Four identical fingers, 90° apart, grip bar blanks for a robot: round from 28 to 35 mm, square from 28 to 32 mm, with the bar's end up to 80 mm above the fingertips. Measured at mid-travel from the gripper's axis and the jaw's seat, each is held by M5 threads 33 and 50.5 mm out, 10.3 mm deep, with 7 H7 seats 2 mm deep for sleeves 3.8 mm long, on a jaw that ends 55.5 mm out and moves 4 mm in or out; the finger may reach 66 mm outward and 115 mm down. The grip presses each fingertip outward with up to 600 N, a snagged blank may also pull one down with 1,500 N, and 1,600 fingers are made a year.

Stiffness and low moving mass matter most here, so the finger is milled from 7075-T6 flat bar, its whole side profile in one set-up. At 96 mm long it leaves room for the 80 mm of bar.

The nose has an upright groove of 6.5 mm radius. Round bar rests on its two edges, and a square bar's corner goes inside. Over the travel this takes 25.0 to 39.6 mm round and 24.3 to 35.6 mm square. A width of 21 mm still leaves about 0.85 mm between neighbours when fully closed.

The inner screw goes up through the shank in a 10.5 mm counterbore, which leaves 1.75 mm of wall on the inside. The 19 × 21 mm section still bends only about 0.08 mm at 600 N. Grip and snag pry at the foot with 600 N × 86 mm + 1,500 N × 41 mm; 22.5 mm from the jaw's end, the inner screw takes 5 kN, within an M5's 7 kN or so.

The part in FreeCAD (millimetres):

```python
"""Finger, drawn at mid-travel.

X points outward from the gripper's axis, and Z up toward the robot. z = 0 is the face of the gripper's housing,
1.9 above the jaw's seat.
"""

import FreeCAD as App
import Part
from FreeCAD import Vector
from math import radians, tan

EDGE = 0.3
PLATE_GAP = 0.4  # the finger passes a plate in the middle of the housing's face by so much
PLATE_T = 1.5
SEAT_Z = -PLATE_T - PLATE_GAP
FINGER_SCREW_X = (33, 50.5)
FINGER_SCREW = 5
FINGER_GRIP = 7
SLEEVE_D = 7
SLEEVE_SEAT_H = 2
FINGER_W, FINGER_L = 21, 96
FINGER_IN, FINGER_BACK, FOOT_END, FOOT_H = 26, 45, 58, 18
FOOT_R, KNEE_R, THROAT_R, NOSE_R = 6, 10, 5.5, 5
TIP_BACK, TIP_SLOPE, TIP_EDGE_R, FOOT_EDGE_R = 26.3, 47, 1, 1
NOSE_X, NOSE_H, NOSE_BEVEL_W, NOSE_BEVEL_H = 14.7, 20.5, 2.3, 4
GRIP_R = 6.5
COUNTERBORE_D = 10.5
FINGER_EDGE = 0.4
TIP_Z = SEAT_Z - FINGER_L
CLEARANCE = {2.5: 2.9, 3: 3.4, 5: 5.5}
REAMED, REAMER_ROOM = 0.2, 0.5  # what a reamer takes, and the drilled hole left under it


def finger_outline():
    """Corners (outward, height, radius) of a finger's side."""
    knee = TIP_Z + (FINGER_BACK - TIP_BACK) * tan(radians(TIP_SLOPE))
    return [(FINGER_IN, SEAT_Z, 0), (FINGER_IN, TIP_Z + NOSE_H, THROAT_R), (NOSE_X + NOSE_BEVEL_W, TIP_Z + NOSE_H, 0),
            (NOSE_X, TIP_Z + NOSE_H - NOSE_BEVEL_H, NOSE_R), (NOSE_X, TIP_Z + NOSE_BEVEL_H, NOSE_R), (NOSE_X + NOSE_BEVEL_W, TIP_Z, 0),
            (TIP_BACK, TIP_Z, TIP_EDGE_R), (FINGER_BACK, knee, KNEE_R), (FINGER_BACK, SEAT_Z - FOOT_H, FOOT_R),
            (FOOT_END, SEAT_Z - FOOT_H, FOOT_EDGE_R), (FOOT_END, SEAT_Z, 0)]


corners = finger_outline()
points = [Vector(x, -FINGER_W / 2, z) for x, z, _ in corners]
side = Part.Face(Part.makePolygon(points + points[:1]))
finger = side.extrude(Vector(0, FINGER_W, 0))
for x, z, r in corners:
    if r:
        corner = [e for e in finger.Edges if e.CenterOfMass.distanceToPoint(Vector(x, 0, z)) < 0.001]
        finger = finger.makeFillet(r, corner)
rims = [e for e in finger.Edges if abs(abs(e.CenterOfMass.y) - FINGER_W / 2) < 0.001]
finger = finger.makeChamfer(FINGER_EDGE, rims)

# Round groove in the nose: it takes the work, or the corner of square stock
groove = Part.makeCylinder(GRIP_R, NOSE_H, Vector(NOSE_X, 0, TIP_Z))
# Half a turn puts the cylinder's seam outside the finger
finger = finger.cut(groove.rotated(Vector(NOSE_X, 0, TIP_Z), Vector(0, 0, 1), 180))

# Screw holes, counterbored from the tip; the inner one runs through the whole shank
for x in FINGER_SCREW_X:
    tip = Vector(x, 0, TIP_Z)
    finger = finger.cut(Part.makeCylinder(COUNTERBORE_D / 2, FINGER_L - FINGER_GRIP, tip))
    finger = finger.cut(Part.makeCylinder(CLEARANCE[FINGER_SCREW] / 2, FINGER_L, tip))

    seat, down = Vector(x, 0, SEAT_Z), Vector(0, 0, -1)
    finger = finger.cut(Part.makeCylinder(SLEEVE_D / 2, SLEEVE_SEAT_H, seat, down))
    finger = finger.cut(Part.makeCone(SLEEVE_D / 2 + EDGE, SLEEVE_D / 2, EDGE, seat, down))
    finger = finger.cut(Part.makeCylinder((SLEEVE_D - REAMED) / 2, SLEEVE_SEAT_H + REAMER_ROOM, seat, down))

result = finger
Part.show(result)
```
